Each vacuum circuit of a glass lifter needs a junction that links its filter, pads, tank and vacuum switch. It sits behind the frame's 6 mm steel plate, on the glass side.
- Room: an upright slot between a disc's edge, 100 mm from the hub's axis, and a frame tube, 162 mm from it. Datum: the slot's line at 132 mm.
- Two M6 weld studs, 40 mm long, stand on the plate, each with a collar 7.5 mm across and 1 mm high at its foot. Seen from the side away from the glass, one is 13 mm left of the datum line, the other 13 mm right of it and 32 mm lower.
- Filter: G1/4, entering from below.
- Toward the glass: a G1/4 elbow, a G1/4 tee and a G1/8 elbow. Their hexagons are up to 16 mm across flats.
- Threads on the fittings are 7 mm long.
- Vacuum to -70 kPa, passages at least 8 mm wide up to the G1/4 ports; damp air.
- 400 a year.

Four ports on one passage ask for a drilled block. I saw it from 40 × 30 mm flat bar in 6061, 110 mm long. Aluminium drills and taps quickly and does not rust in damp air.

The 40 mm width leaves 12 mm to the disc and 10 mm to the tube. One 8.5 mm bore runs 95 mm up from the lower end and stops at the top port, so no plug is needed. Its mouth is tapped G1/4 for the filter.

The other three ports enter from the glass side, 32 mm apart, which leaves over 13 mm between 16 mm hexagons. Each is 21 mm deep in the 30 mm block, so it cuts right across the bore. The threads are 9.5 mm long for 7 mm fittings.

Two 8 mm holes take the studs, one on each side of the bore with 4.7 mm of metal between. They lie at heights between the ports. With 30 mm of block on a 40 mm stud there is room for a nut.

CAD program (CadQuery, mm):

```python
"""Manifold, centred on the origin: x to the right as seen from the plate, y up, the glass toward -z. The datum line is at x = 0."""

import cadquery as cq

G14, G18 = (13.16, 1.337), (9.73, 0.907)
PORT_CORE = {G14: 11.8, G18: 8.8}
MANIFOLD_W = 40
MANIFOLD_L = 110
MANIFOLD_T = 30
MANIFOLD_PORTS, MANIFOLD_STUDS, MANIFOLD_BORE, MANIFOLD_BORE_L = (40, 8, -24), ((-13, 24), (13, -8)), 8.5, 95
PORT_DEPTH, PORT_TAP, STUD_HOLE = 21, 9.5, 8

bottom = cq.Workplane("XZ", origin=(0, -MANIFOLD_L / 2, 0))
back = cq.Workplane("YX", origin=(0, 0, -MANIFOLD_T / 2))
front = cq.Workplane("XY", origin=(0, 0, MANIFOLD_T / 2))

block = (
    cq.Workplane("XY")
    .box(MANIFOLD_W, MANIFOLD_L, MANIFOLD_T)
    .copyWorkplane(bottom)
    .pushPoints([(0, 0)])
    .hole(MANIFOLD_BORE, MANIFOLD_BORE_L)
    .pushPoints([(0, 0)])
    .cboreHole(PORT_CORE[G14], G14[0], PORT_TAP, PORT_DEPTH)  # G1/4 from the filter
)
for y, port in zip(MANIFOLD_PORTS, (G14, G14, G18)):  # from the top: one pad; the other pad and the tank; the vacuum switch
    block = (
        block.copyWorkplane(back)
        .pushPoints([(y, 0)])
        .cboreHole(PORT_CORE[port], port[0], PORT_TAP, PORT_DEPTH)
    )
block = block.copyWorkplane(front).pushPoints(MANIFOLD_STUDS).hole(STUD_HOLE)

result = block
```
